A tendon bends a printed nylon fingertip about a 2 mm steel rod. Two of these parts, one each side of a 3.2 mm nylon insert, bring its pull to the rod so that the nylon is spared. The tendon pulls with 220 N, half on each.

Datum is the rod; first figure towards the back of the finger, second towards its tip.
- Tendon's pin, 1.2 mm: -3.5, 3.1.
- Return spring's pin, 1 mm: 0.84, 18.17.
- Two M1.6 screws through the stack, which form their threads in the insert only: -1.67, 10.28 and -2.42, 13.80.
- Fixed in the finger, to be cleared as the fingertip swings 96° to the palm: the spring's other pin, 1 mm, at 2.6, 3.5, which crosses both links' planes; and the motor, 10 mm across on an axis at 3.8, which ends at -1.7 in the long fingers.

Each part has 1.15 mm of width in the fingertip's chamber. The chamber leans 12° to the palm. Along that lean it runs from 1.6 mm before the rod to 7 mm behind it and ends at 16 mm, with a pocket of 1.55 mm radius round the spring's pin. From 13 mm on, the back wall slopes in to the pocket; the end wall at 16 mm stops 2.2 mm behind the rod and slopes up to the pocket from there.

Yearly need: 800.

All the work is in one plane and the room is 1.15 mm wide, so a flat blade is enough. I cut it by laser from 1 mm stainless spring steel 301, which needs no tooling and no bend.

The tendon pin's eye has a 1.45 mm outer radius round a 1.2 mm hole. That leaves 0.85 mm on each side, and 110 N stress it with 110 / 1.7 = 65 MPa. The pin is a press fit.

A second eye closes all round the rod, with a 2.05 mm hole for retaining compound, so the link can't lift off when the load reverses. Its outer radius of 1.6 mm clears a long finger's motor by 0.1 mm, and the waist above it clears the spring's fixed pin by 0.5 mm.

Beyond the eyes the blade widens to fill the chamber with 0.15 mm of play, which keeps it from turning in the nylon. Its nose follows the pocket round the spring's pin. The screws pass through 1.7 mm holes and pull the insert towards their heads, which clamps the link on that side against the chamber's wall. They don't clamp the far link: the press fits on the two pins and the compound on the rod hold it.

The model, in build123d:

```python
"""Tendon link."""

import math
from build123d import *

PIP_BORE = 2.05
PIN_D = 1
TENDON_PIN = (-3.5, 3.1)
TENDON_PIN_D = 1.2
CHAMBER_TILT = 12
CHAMBER_Y = (-1.6, 7)
CHAMBER_END = 16
CHAMBER_TAPER = 13
CHAMBER_NOSE = 1.55
INSERT_BACK = 2.2
INSERT_PIN = (4.6, 17.6)
CHAMBER_PLAY = 0.15
LINK_SHEET, LINK_BOSS, LINK_EYE, LINK_WAIST = 1, 1.45, 1.6, (1.6, 4)  # two steel links carry the tendon's 220 N to the middle rod and close round it
TIP_SCREWS = ((0.5, 10.4), (0.5, 14))


def polar(r, angle):
    return r * math.cos(math.radians(angle)), r * math.sin(math.radians(angle))


def swung(y, z, angle):
    """A point of the side view, turned to the palm about the origin."""
    c, s = polar(1, angle)
    return y * c - z * s, y * s + z * c


def circles(plane, d, *centres):
    with BuildSketch(plane) as sketch:
        with Locations(*(centres or [(0, 0)])):
            Circle(d / 2)
    return sketch.sketch


LINK_HOLES = ((PIP_BORE, (0, 0)), (TENDON_PIN_D, TENDON_PIN), (PIN_D, swung(*INSERT_PIN, CHAMBER_TILT)))


def chamber_end(play=0):
    """The far end of the tip's chamber or, with play, of a link's blade, from back to front; its nose is an arc round the spring's pin."""
    nose = [(INSERT_PIN[0] + y, INSERT_PIN[1] + z) for y, z in (polar(CHAMBER_NOSE - play, angle) for angle in (10, 80, 150))]
    return [(CHAMBER_Y[1] - play, CHAMBER_TAPER), *nose, (INSERT_BACK + play, CHAMBER_END - play), (CHAMBER_Y[0] + play, CHAMBER_END - play)]


def tendon_link_outline(undrilled=0):
    """About the middle rod: an eye on the rod, one for the tendon's pin, and a blade in the tip's chamber."""
    end = chamber_end(CHAMBER_PLAY)
    blade = [swung(y, z, CHAMBER_TILT) for y, z in ((end[0][0], 7), *end, (end[-1][0], 5.6))]
    pin_eye = [Vector(*TENDON_PIN) + Vector(*polar(LINK_BOSS, angle)) for angle in (120, 190, 262)]
    rod_eye = [polar(LINK_EYE, angle) for angle in (160, 260, 360)]
    with BuildSketch() as link:
        with BuildLine():
            Polyline(rod_eye[2], LINK_WAIST, *blade[:3])
            ThreePointArc(*blade[2:5])
            Polyline(*blade[4:], pin_eye[0])
            ThreePointArc(*pin_eye)
            Polyline(pin_eye[2], (-1.4, 1.5), rod_eye[0])
            ThreePointArc(*rod_eye)
        make_face()
        for d, centre in LINK_HOLES:
            add(circles(Plane.XY, d - undrilled, centre), mode=Mode.SUBTRACT)
        add(circles(Plane.XY, 1.7, *[swung(*at, CHAMBER_TILT) for at in TIP_SCREWS]), mode=Mode.SUBTRACT)
    return link.sketch


with BuildPart() as link:
    extrude(tendon_link_outline(), LINK_SHEET, dir=(0, 0, 1))

result = link.part
```
